A Tr40x7 steel screw, turning at 140 rpm, raises the carriage of a drop tester through this nut, which must not turn. The load is 3.5 kN, always downward on the nut. It fits a 60 mm bore in the carriage's lower deck, 30 mm thick, which has four M8 threads on a 78 mm circle in its underside, at 45 degrees to the machine's axes. Below the deck there is room to 65 mm from the screw's axis. The screw is greased, but can be reached only from a hatch at the column's rear. The screw's bearings fix its position, and the deck's bore may lie a tenth of a millimetre off it. We build 60 machines a year with one nut each.

The nut slides under load on steel, so it is phosphor bronze, turned in one chucking so that thread, body and flange run true. It is 70 mm long, which gives ten turns of thread. The pressure is 3500 N/(π x 36.5 x 3.5 x 10 mm²) = 0.9 MPa, low enough for slow wear.

A 95 x 15 mm flange sits under the deck, so the carriage's weight rests on the flange and the four screws only hold the nut in place. The body is 59.8 mm in the 60 mm bore and the screw holes are 9 mm. The nut can therefore centre itself on the screw before it is tightened.

A 5 mm grease way runs from the rear of the flange to the thread, between two of the screw holes. Its mouth is tapped M6 for a nipple that faces the hatch.

The part in OpenSCAD (millimetres):

```openscad
// Lead nut. Its thread is cut 0.5 mm deeper than the screw's outside, which is what is drawn.

$fn = 192;

SCREW_D = 40;
NUT_D = 59.8;
NUT_L = 70;
NUT_FLANGE = 95;
NUT_FLANGE_T = 15;
NUT_PCD = 78;
GREASE_WAY = 5;
CLEAR = [[4, 4.5], [5, 5.5], [6, 6.6], [8, 9], [10, 11], [12, 13.5], [16, 17.5]];

CHAMFER = 0.5;
GREASE_CBORE_D = 6;
GREASE_CBORE_DEPTH = 8;
eps = 0.01;

// Flanged nut with its bore, chamfered at both ends
module nut_body() {
    bore_r = SCREW_D / 2;
    nut_r = NUT_D / 2;
    flange_r = NUT_FLANGE / 2;
    bottom = -NUT_FLANGE_T;
    top = NUT_L - NUT_FLANGE_T;

    rotate_extrude()
        polygon([
            [bore_r + CHAMFER, bottom],
            [flange_r - CHAMFER, bottom],
            [flange_r, bottom + CHAMFER],
            [flange_r, 0],
            [nut_r, 0],
            [nut_r, top - CHAMFER],
            [nut_r - CHAMFER, top],
            [bore_r + CHAMFER, top],
            [bore_r, top - CHAMFER],
            [bore_r, bottom + CHAMFER]
        ]);
}

module flange_holes() {
    for (a = [45 : 90 : 315])
        rotate([0, 0, a])
            translate([NUT_PCD / 2, 0, -NUT_FLANGE_T - eps])
                cylinder(d = lookup(8, CLEAR), h = NUT_FLANGE_T + 2 * eps);
}

// Radial way from the flange's rim into the bore, counterbored at the rim
module grease_way() {
    translate([0, 0, -NUT_FLANGE_T / 2])
        rotate([-90, 0, 0]) {
            cylinder(d = GREASE_WAY, h = NUT_FLANGE / 2);
            translate([0, 0, NUT_FLANGE / 2 - GREASE_CBORE_DEPTH])
                cylinder(d = GREASE_CBORE_D, h = GREASE_CBORE_DEPTH + eps);
        }
}

difference() {
    nut_body();
    flange_holes();
    grease_way();
}
```
